Two round racks slide in opposite directions on either side of this gear, which keeps a gripper's fingers centred.

Interfaces, from the gear's axis and the floor of its pocket:
- Rack axes 9.1 mm to each side, 3 mm above the floor. Teeth of module 0.6, 20°, with the pitch line 2.5 mm inside each rack's axis. They are up to 4.8 mm wide at the root.
- At half stroke both racks show the gear a gap.
- Fixed axle, 4.97 mm.
- Pocket 15 mm across; a cover lies 5.8 mm above the floor.

Each rack loads the teeth with up to 30 N. Travel is 20 mm, 40 cycles a minute, in grease that must last for life. Centring error from the teeth should stay well inside 0.1 mm. Make 4,000 a year.

The racks fix the pitch radius at 9.1 - 2.5 = 6.6 mm, which at module 0.6 means 22 teeth. The count is even, so a tooth meets the gap on both sides at once. Over the tips the gear is 14.4 mm and clears the pocket by 0.3 mm.

The face is 5 mm wide and covers the racks' 4.8 mm. A hub, 8 mm across and 0.5 mm high, keeps the teeth off the floor and centres the face at 3 mm. The total of 5.5 mm leaves 0.3 mm of end play under the cover.

At the pitch line the round rack offers only about 3.2 mm of tooth. Bending is then near 30 / (3.2 x 0.6 x 0.33) = 47 MPa. Wear over a life on one filling of grease matters more, so the gear is hobbed from 16MnCr5 and case-hardened, and its bore ground to 5 mm.

Each tooth is thinned by 0.03 mm, enough to run freely with little lost motion.

The model, in FreeCAD:

```python
"""Pinion."""

from math import acos, cos, pi, radians, sin, tan
import FreeCAD as App
import Part
from FreeCAD import Vector

edge_break = 0.3
module, pinion_teeth, pressure_angle = 0.6, 22, 20
backlash = 0.03
pitch_radius = module * pinion_teeth / 2
tooth_pitch = pi * module
pinion_d = module * (pinion_teeth + 2)
pinion_face, pinion_bore, pinion_hub_d, pinion_hub = 5, 5, 8, 0.5
Z_AXIS = Vector(0, 0, 1)


def rim(part, radius, z):
    """The round edge of that radius at that height."""
    rounds = [e for e in part.Edges if isinstance(e.Curve, Part.Circle)]
    return [e for e in rounds if abs(e.Curve.Radius - radius) < 1e-4 and abs(e.Curve.Center.z - z) < 1e-4]


base_radius = pitch_radius * cos(radians(pressure_angle))
root_radius, tip_radius = pitch_radius - 1.25 * module, pinion_d / 2


def involute(radius):
    angle = acos(base_radius / radius)
    return tan(angle) - angle


def flank_point(radius, side):
    half = (tooth_pitch / 2 - backlash) / 2 / pitch_radius + involute(pitch_radius) - involute(max(radius, base_radius))
    return Vector(radius * cos(half), side * radius * sin(half), pinion_hub)


def flank(side):
    curve = Part.BSplineCurve()
    curve.interpolate([flank_point(radius, side) for radius in radii])
    return curve.toShape()


radii = [base_radius + (tip_radius - base_radius) * k / 5 for k in range(6)]

# One tooth and the root arc up to the next tooth
step = 360 / pinion_teeth
root_middle = Vector(root_radius * cos(pi / pinion_teeth), root_radius * sin(pi / pinion_teeth), pinion_hub)
next_root = App.Rotation(Z_AXIS, step).multVec(flank_point(root_radius, -1))
tooth = [
    Part.LineSegment(flank_point(root_radius, -1), flank_point(base_radius, -1)).toShape(),
    flank(-1),
    Part.Arc(flank_point(tip_radius, -1), Vector(tip_radius, 0, pinion_hub), flank_point(tip_radius, 1)).toShape(),
    flank(1),
    Part.LineSegment(flank_point(base_radius, 1), flank_point(root_radius, 1)).toShape(),
    Part.Arc(flank_point(root_radius, 1), root_middle, next_root).toShape(),
]
outline = Part.Wire([edge.rotated(Vector(0, 0, 0), Z_AXIS, i * step) for i in range(pinion_teeth) for edge in tooth])

pinion = Part.Face(outline).extrude(Vector(0, 0, pinion_face))
pinion = pinion.fuse(Part.makeCylinder(pinion_hub_d / 2, pinion_hub))
pinion = pinion.cut(Part.makeCylinder(pinion_bore / 2, pinion_hub + pinion_face))
pinion = pinion.makeChamfer(edge_break, rim(pinion, pinion_bore / 2, 0))

result = pinion
Part.show(result)
```
